- Where a pump's suction line leaves the oil tank of a press brake, this part strengthens the wall round the port.
- Datum: the port's centre on the wall's outer face; x points the way the hose leaves.
- Wall: 8 mm steel with a 38.2 mm hole. A suction pipe, 38 x 2 mm, comes through it from inside and ends level with the outer face.
- Outside, a steel connecting block stands on this part: 48 mm along x, 84 high, centred on the port, with a 32 mm passage.
- The hose's flange begins at x 24, and its edge passes 8 mm from the wall.
- Flow: 22 l/min of oil under slight suction. The port lies about 85 mm below the oil level.
- The hose brings the pump's vibration to the block.
- 300 a year; no leak is allowed, either of oil outward or of air inward.

The block would otherwise be welded straight to an 8 mm wall, and the hose would shake that one spot. A disc between them spreads the load over a larger ring of wall.

It is 125 mm across and 6 mm thick. More than 8 would meet the hose's flange; 6 leaves 2 mm of air. That is too little for the weld between block and disc on the hose side: a 4 mm fillet there reaches 2 mm into the flange's place and would hold it off the block, so that the joint draws air. So the flange's designer is asked to give it a 4 mm x 45° chamfer on its edge next to the wall, on the side that meets the block; it then clears the weld by 1.4 mm. The disc is shifted 16 mm toward the hose, the side on which the flange overhangs. Even so, the block's far corners keep a 4.5 mm ledge for their weld.

The hole is 34 mm, the same as the inside of the suction pipe. The pipe's end therefore stops against the disc, and the oil meets no edge there.

A round outline lets the sealing weld run on without corners. S235 welds readily to tank and block. The disc is laser-cut and tumbled, and needs no machining, as both faces are sealed by welds.

CAD program (CadQuery, mm):

```python
"""Suction pad. Its origin is on the tank's wall, in the port."""

import cadquery as cq

SUCTION_PAD_D = 125
SUCTION_PAD_T = 6
SUCTION_PAD_OFF = 16
FILL_D = 38

result = (
    cq.Workplane("XY")
    .moveTo(SUCTION_PAD_OFF, 0)
    .circle(SUCTION_PAD_D / 2)
    .moveTo(0, 0)
    .circle((FILL_D - 4) / 2)
    .extrude(SUCTION_PAD_T)
)
```
